A resonant converter stores energy in a 25 µH choke. Its core consists of two equal halves round a wound bobbin, and one half is to be designed.

- Winding: 21 turns, 14.2 A peak, about 100 kHz. Flux density: 0.2 T at most.
- The centre legs don't meet. A stack 15.6 mm long and 12.5 mm in diameter, of ferrite discs and non-magnetic spacers, fills the space between them, centred on the joint. The spacers add up to 3.6 mm.
- Bobbin, from its middle: bore 13 mm at the narrowest, flanges 28.9 mm in diameter with outer faces at 14.1 mm. A deck carries the core 6.3 mm below the bore's axis.
- Room from the middle: 21.7 mm along the bore and 25 mm to either side, where heat sinks stand.
- 40,000 halves a year.

The gap stack sets the centre leg. I make the leg 12.5 mm in diameter, like the discs, so the flux keeps one section of 123 mm². The peak is then 25 µH x 14.2 A / (21 x 123 mm²) = 0.14 T.

Manganese-zinc ferrite keeps the loss low at 100 kHz. The half is pressed to the ETD 39 shape, fired and ground. Its leg is ground back 7.8 mm from the joint, half the stack's length, while the outer legs still meet and close the circuit. These have about 62 mm² each, together as much as the centre leg.

The 30.1 mm window, 14.6 mm deep, leaves 0.6 mm round the flanges and 0.5 mm at their faces. The leg has 0.25 mm a side in the bore. A thickness of 12.6 mm sets the core on the deck. The half is 39.1 mm wide and 19.8 mm long, which leaves 5.4 mm to each heat sink for air.

CAD program (build123d, mm):

```python
"""Resonant core."""

from collections import namedtuple
from build123d import *

Ferrite = namedtuple("Ferrite", "width high leg window depth gap bore flange length wall axis foot row layers leads")
Leads = namedtuple("Leads", "d end places beyond", defaults=[0])  # end: the flange that they pass; places: across and under the axis, on one side; beyond: past the row
CORE_CORNER = 1
GAP_SPACER, GAP_DISC, GAP_DISCS = 1.2, 6, 2
RESONANT_ENDS = Leads(2.1, -1, [(4.5, 9.3)])
RESONANT = Ferrite(
    width=39.1, high=19.8, leg=12.5, window=30.1, depth=14.6, gap=GAP_DISCS * (GAP_DISC + GAP_SPACER) + GAP_SPACER,
    bore=13, flange=28.9, length=28.2, wall=1.2, axis=16.5, foot=24, row=17,
    layers=(7.7, 12.2, 12.35), leads=(RESONANT_ENDS,),
)
ON_BASE = (Align.CENTER, Align.CENTER, Align.MIN)
CUT = Mode.SUBTRACT


def tube(outside, bore, length, start=0):
    with BuildPart() as body:
        with BuildSketch(Plane.XY.offset(start)):
            Circle(outside / 2)
            Circle(bore / 2, mode=CUT)
        extrude(amount=length)
    return body.part


unit = RESONANT

with BuildPart() as core:
    Box(unit.width, unit.leg + 0.1, unit.high, align=ON_BASE)
    fillet(core.edges().filter_by(Axis.Y).group_by(Axis.Z)[-1], CORE_CORNER)
    add(tube(unit.window, unit.leg, unit.depth), mode=CUT)
    Cylinder(unit.window / 2, unit.gap, mode=CUT)

result = core.part
```
